Propeller blades on our spraying drone fold by hand and swing open as the rotor spins up. Each needs something above and below its root to slide on, so that nylon doesn't rub on painted aluminium.

The root is 10 mm thick and 30 mm across at its eye, with pockets cored into about a third of its faces. It turns on a steel bush 9.9 mm in diameter. The two hub plates stand 12.2 mm apart. An O-ring, 15 mm inside and 19 mm outside, lies in the upper plate and presses the stack together with 160 N, to give the blade a steady friction of about 0.6 N m. The O-ring must bear on this part all round. The pull of the spinning blade goes to the bush, not here. Rain, dust and spray liquid reach it, and nobody will grease it. 48,000 a year.

Dry sliding in the wet, with even friction, is what acetal is good at. It also takes up little water, so its thickness stays put. With 48,000 needed a year I mould it.

It is a plain flat ring, the same above and below the blade, so it can't be fitted the wrong way round. Two rings of 1 mm and the 10 mm root make 12 mm; the O-ring takes up the last 0.2 mm.

The outside is 26 mm. That covers the O-ring's 19 mm with room to spare and stays within the 30 mm eye. The 10.2 mm bore turns freely on the 9.9 mm bush.

The ring's face is 449 mm², of which the root's pockets leave about 300 in contact. There 160 N presses with about 0.5 MPa, and wear should be slow. With a friction of 0.2 at a radius of about 9 mm on two faces, the blade resists with some 0.6 N m.

CAD program (build123d, mm):

```python
"""Blade washer."""

import math
from functools import cache
from build123d import *

BLADE_BUSH = 10
BLADE_WASHER = 1
PITCH = {3: 0.5, 4: 0.7, 5: 0.8, 6: 1}
Z = Vector(0, 0, 1)
CUT = Mode.SUBTRACT


def outline(points, r=0, inset=0, z=0):
    """A sketch through corners (x, y) or (x, y, radius), moved in by inset, with its corners rounded."""
    if sum(a[0] * b[1] - a[1] * b[0] for a, b in zip(points, points[1:] + points[:1])) < 0:
        points = points[::-1]
    corners, arcs = [Vector(p[0], p[1], z) for p in points], []
    for k, p in enumerate(corners):
        a, b = (p - corners[k - 1]).normalized(), (corners[(k + 1) % len(corners)] - p).normalized()
        turn = math.atan2(a.cross(b).Z, a.dot(b))
        p += Z.cross(a + b) * (inset / (1 + a.dot(b)))
        radius = points[k][2] if len(points[k]) > 2 else r
        radius = radius and max(radius - math.copysign(1, turn) * inset, 0.6)
        run = radius * abs(math.tan(turn / 2))
        arcs.append((p - a * run, p + (b - a).normalized() * (radius / math.cos(turn / 2) - radius), p + b * run))
    edges = []
    for arc, following in zip(arcs, arcs[1:] + arcs[:1]):
        if (arc[0] - arc[2]).length > 1e-6:
            edges.append(Edge.make_three_point_arc(*arc))
        if (arc[2] - following[0]).length > 1e-6:
            edges.append(Edge.make_line(arc[2], following[0]))
    return Face(Wire(edges))


def drilled(holes):
    """Cuts holes, each with its drill's point; a blind thread has a deeper core hole."""
    drills = []
    for h in holes:
        core = (h.d - PITCH[h.d]) / 2 if 0 < h.thread < h.depth else h.d / 2
        step = [(h.d / 2, h.thread), (core, h.thread)] if core < h.d / 2 else []
        mouth = [(h.sunk / 2 + 1, -1), (h.d / 2, (h.sunk - h.d) / 2)] if h.sunk else [(h.d / 2, -1)]
        profile = outline([(0, -1), *mouth, *step, (core, h.depth), (0, h.depth + 0.6 * core)])
        drills.append(Plane(h.at, z_dir=h.along) * Solid.revolve(Plane.XZ * profile, 360, Axis.Z))
    if drills:
        add(drills, mode=CUT)


def tube_length(d, wall, length, holes=()):
    with BuildPart() as tube:
        with BuildSketch():
            Circle(d / 2)
            Circle(d / 2 - wall, mode=CUT)
        extrude(amount=length)
        drilled(holes)
    return tube.part


def flat_ring(d, bore, t):
    return tube_length(d, (d - bore) / 2, t)


@cache
def make_blade_washer():
    return flat_ring(26, BLADE_BUSH + 0.2, BLADE_WASHER)


result = make_blade_washer()
```
